The last gear of a steering servo turns the horn with up to 1.59 N·m, 90° each way, and also drives the angle sensor. Heights are from the underside of its lower bearing, a 5 × 11 × 3 mm one on a fixed post; the upper, 6 × 10 × 2.5 mm, is fixed in the cover at 9.5 to 12. A 13-tooth steel pinion (module 0.4, 25°, shift +0.1) drives it at 3.23:1 from 11.0 mm away, between 1.5 and 6.6; above that a 14.9 mm wheel turns on the pinion's axis, and another wheel's top is at −0.3. A 5 × 1 mm O-ring seals at 12.5 to 13.5, the horn needs a 25-tooth, 5.9 mm spline up to 18.5 with an M3 screw, the sensor's split shaft (2.2 mm, flats 1.8 mm apart) ends at 5.2, and fixed stops stand from 6.8 up, 5.2 mm out and 1.52 mm past 90°; 50,000 a year.

One piece from wheel to spline leaves no joint in the torque path. Free-cutting brass suits turning, hobbing and broaching, and both bearing seats are turned in one holding so that they run true to each other.

The wheel has 42 teeth, 4.8 mm wide, with shift −0.1 to keep the 11.0 mm distance. Its hub and underside are bored 10.994 mm, a light press on the lower bearing. The upper journal is 5.99 mm and slides in by hand, so no assembly force passes through the lower bearing's balls.

The neck is 5.2 mm, which suits the O-ring. Round the M3 thread it sees 1590 × 2.6 / 63.8 = 65 MPa of shear, well within brass.

The sensor's socket is 1.76 mm wide, 0.04 mm tight on the flats, so the split shaft springs in without lost motion. Its pilot hole runs on past the socket to take the broach's chips. A 3 mm wide arm on top of the wheel, 7.4 mm long from the axis, meets the stops.

The part in build123d (millimetres):

```python
"""Output gear. Origin in the underside of the wheel, 1.5 above the underside of the lower bearing; the hub hangs below it.

SPLINE_TOP and the constants that end in _Z are heights from the seam under the cover, 1.1 above the underside of that bearing.
"""

import math
from collections import namedtuple
from build123d import *

Gear = namedtuple("Gear", "module teeth shift width pressure_angle")
BACKLASH = 0.03  # taken off the teeth of each gear
WHEEL_1 = Gear(0.3, 53, -0.3, 1.0, 20)
PINION_1 = Gear(0.3, 12, 0.35, 1.8, 20)
PINION_3, OUTPUT_WHEEL = Gear(0.4, 13, 0.1, 5.1, 25), Gear(0.4, 42, -0.1, 4.8, 25)


def tip_d(gear):
    return gear.module * (gear.teeth + 2 + 2 * gear.shift)


THRUST = 0.1  # a shank stands proud of its wheel as the thrust face
GEAR_GAP = 0.3
PINION_1_Z = -2.5
WHEEL_1_Z = PINION_1_Z + THRUST
WHEEL_2_Z = WHEEL_1_Z + WHEEL_1.width + GEAR_GAP
PINION_3_Z = WHEEL_1_Z + WHEEL_1.width + PINION_1.width
WHEEL_3_Z = PINION_3_Z + PINION_3.width
OUTPUT_Z = WHEEL_3_Z - GEAR_GAP - OUTPUT_WHEEL.width
HUB_Z = WHEEL_2_Z  # the hub of the output gear and its bearing reach down to just above wheel 1
UPPER_BEARING_Z = 8.4
Bearing = namedtuple("Bearing", "bore outside width ring")
UPPER_BEARING, LOWER_BEARING = Bearing(6, 10, 2.5, 0.5), Bearing(5, 11, 3, 0.75)
SPLINE_TEETH, SPLINE_D, SPLINE_ROOT_D, SPLINE_LAND = 25, 5.9, 5.3, 0.1  # standard 25T servo spline for the horn: 90 degree V flutes with a land at the root
SPLINE_H, SPLINE_CHAMFER, SPLINE_TOP = 4, 0.45, 17.4
NECK_D = 5.2
COLLAR_D, HUB_D = 6.6, 13.2
HUB_H = OUTPUT_Z - HUB_Z
OUTPUT_H = SPLINE_TOP - OUTPUT_Z
HORN_THREAD_D, HORN_THREAD_DEPTH, HORN_DRILL_D, HORN_DRILL_DEPTH, HORN_MOUTH_D = 3, 5.5, 2.5, 6.8, 3.5  # M3 horn screw
JOURNAL_D = 5.99  # the upper bearing slides on by hand, so no force passes through the balls of the lower
RECESS_D = 10.994  # the lower bearing is pressed into the loose gear by its outer ring
RECESS_RELIEF_D, RELIEF = 9.5, 0.2  # shoulders touch one bearing ring only
SOCKET_Z = HUB_Z + LOWER_BEARING.width + RELIEF
SOCKET_L, SOCKET_W, SOCKET_DEPTH = 2.4, 1.76, 2.3  # 0.04 tight on the split shaft
SOCKET_DRILL_D, SOCKET_DRILL_DEPTH = 1.85, 5  # the pilot runs on past the socket and takes the broach's chips
STOP_ARM_W, STOP_ARM_R, STOP_ARM_H, STOP_ARM_FILLET = 3, 7.4, 2.7, 2.9  # the arm on the wheel that meets the stops
DRILL_POINT = 140
NECK_Z = UPPER_BEARING_Z + UPPER_BEARING.width
UP = (Align.CENTER, Align.CENTER, Align.MIN)


def level(z):
    return Plane.XY.offset(z)


def turned(points):
    """A half section of (radius, height) points, ready to revolve about Z."""
    with BuildSketch(Plane.XZ) as section:
        with BuildLine():
            Polyline(*points, close=True)
        make_face()
    return section.sketch


def cone_height(d):
    return d / 2 / math.tan(math.radians(DRILL_POINT / 2))


def tooth_outline(gear):
    """Involute teeth, the first of them on +X."""
    # each flank is one arc, and the hob's root radius and its run-out on a shank are left off
    angle = math.radians(gear.pressure_angle)
    pitch_r = gear.module * gear.teeth / 2
    base_r = pitch_r * math.cos(angle)
    root_r = pitch_r + gear.module * (gear.shift - 1.25)
    tip_r = tip_d(gear) / 2
    thickness = gear.module * (math.pi / 2 + 2 * gear.shift * math.tan(angle)) - BACKLASH
    step = 2 * math.pi / gear.teeth

    def half_angle(r):
        roll = math.acos(min(base_r / r, 1))
        return thickness / (2 * pitch_r) + math.tan(angle) - angle - math.tan(roll) + roll

    def point(r, a):
        return (r * math.cos(a), r * math.sin(a))

    foot_r = max(base_r, root_r)
    flank = (foot_r, (foot_r + tip_r) / 2, tip_r)
    with BuildLine() as tooth:
        for side in (-1, 1):
            ThreePointArc(*[point(r, side * half_angle(r)) for r in flank])
            if foot_r > root_r:
                Line(point(root_r, side * half_angle(root_r)), point(foot_r, side * half_angle(foot_r)))
        ThreePointArc(*[point(tip_r, side * half_angle(tip_r)) for side in (-1, 0, 1)])
        ThreePointArc(point(root_r, half_angle(root_r)), point(root_r, step / 2), point(root_r, step - half_angle(root_r)))
    return Face(Wire([edge.rotate(Axis.Z, k * 360 / gear.teeth) for k in range(gear.teeth) for edge in tooth.edges()]))


def spline_flute():
    """Corners of the V flute that lies on +X."""
    root_r, depth = SPLINE_ROOT_D / 2, (SPLINE_D - SPLINE_ROOT_D) / 2
    return [(root_r + depth, SPLINE_LAND / 2 + depth), (root_r, SPLINE_LAND / 2), (root_r, -SPLINE_LAND / 2), (root_r + depth, -SPLINE_LAND / 2 - depth)]


seat_z, neck_z, spline_z = UPPER_BEARING_Z - OUTPUT_Z, NECK_Z - OUTPUT_Z, OUTPUT_H - SPLINE_H
seat_r, recess_r, shoulder_z, socket_z = JOURNAL_D / 2, RECESS_D / 2, LOWER_BEARING.width - HUB_H, SOCKET_Z - OUTPUT_Z
teeth = tooth_outline(OUTPUT_WHEEL)
with BuildPart() as gear:
    # hub, collar, bearing seat, the neck that the seal runs on, and the spline, chamfered at both ends
    revolve(turned([(0, -HUB_H), (HUB_D / 2, -HUB_H), (HUB_D / 2, 0), (COLLAR_D / 2, 0), (COLLAR_D / 2, seat_z), (seat_r, seat_z), (seat_r, neck_z - RELIEF),
                    (seat_r - RELIEF, neck_z), (NECK_D / 2, neck_z), (NECK_D / 2, spline_z), (SPLINE_D / 2 - RELIEF, spline_z), (SPLINE_D / 2, spline_z + RELIEF),
                    (SPLINE_D / 2, OUTPUT_H - SPLINE_CHAMFER), (SPLINE_D / 2 - SPLINE_CHAMFER, OUTPUT_H), (0, OUTPUT_H)]), Axis.Z)
    with BuildSketch(level(spline_z)):
        with PolarLocations(0, SPLINE_TEETH):
            Polygon(*spline_flute(), align=None)
    extrude(amount=SPLINE_H, mode=Mode.SUBTRACT)
    extrude(teeth, amount=OUTPUT_WHEEL.width)
    # stop arm
    with BuildSketch(level(OUTPUT_WHEEL.width)) as arm:
        Rectangle(COLLAR_D + STOP_ARM_R, STOP_ARM_W, align=(Align.MAX, Align.CENTER))
        Circle(STOP_ARM_R, mode=Mode.INTERSECT)
        Circle(COLLAR_D / 2)
        fillet([v for v in arm.vertices() if -COLLAR_D / 2 < v.X < 0], STOP_ARM_FILLET)
    extrude(amount=STOP_ARM_H)
    # recess of the lower bearing and the potentiometer's socket
    revolve(turned([(0, -HUB_H), (recess_r + RELIEF, -HUB_H), (recess_r, RELIEF - HUB_H), (recess_r, shoulder_z), (RECESS_RELIEF_D / 2, shoulder_z),
                    (RECESS_RELIEF_D / 2, socket_z), (SOCKET_DRILL_D / 2, socket_z), (SOCKET_DRILL_D / 2, socket_z + SOCKET_DRILL_DEPTH),
                    (0, socket_z + SOCKET_DRILL_DEPTH + cone_height(SOCKET_DRILL_D))]), Axis.Z, mode=Mode.SUBTRACT)
    with Locations((0, 0, socket_z)):
        Box(SOCKET_L, SOCKET_W, SOCKET_DEPTH, align=UP, mode=Mode.SUBTRACT)
    # tapped hole for the horn screw
    thread_z, drill_z = OUTPUT_H - HORN_THREAD_DEPTH, OUTPUT_H - HORN_DRILL_DEPTH
    revolve(turned([(0, OUTPUT_H), (HORN_MOUTH_D / 2, OUTPUT_H), (HORN_THREAD_D / 2, OUTPUT_H - (HORN_MOUTH_D - HORN_THREAD_D) / 2), (HORN_THREAD_D / 2, thread_z),
                    (HORN_DRILL_D / 2, thread_z), (HORN_DRILL_D / 2, drill_z), (0, drill_z - cone_height(HORN_DRILL_D))]), Axis.Z, mode=Mode.SUBTRACT)

result = gear.part
```
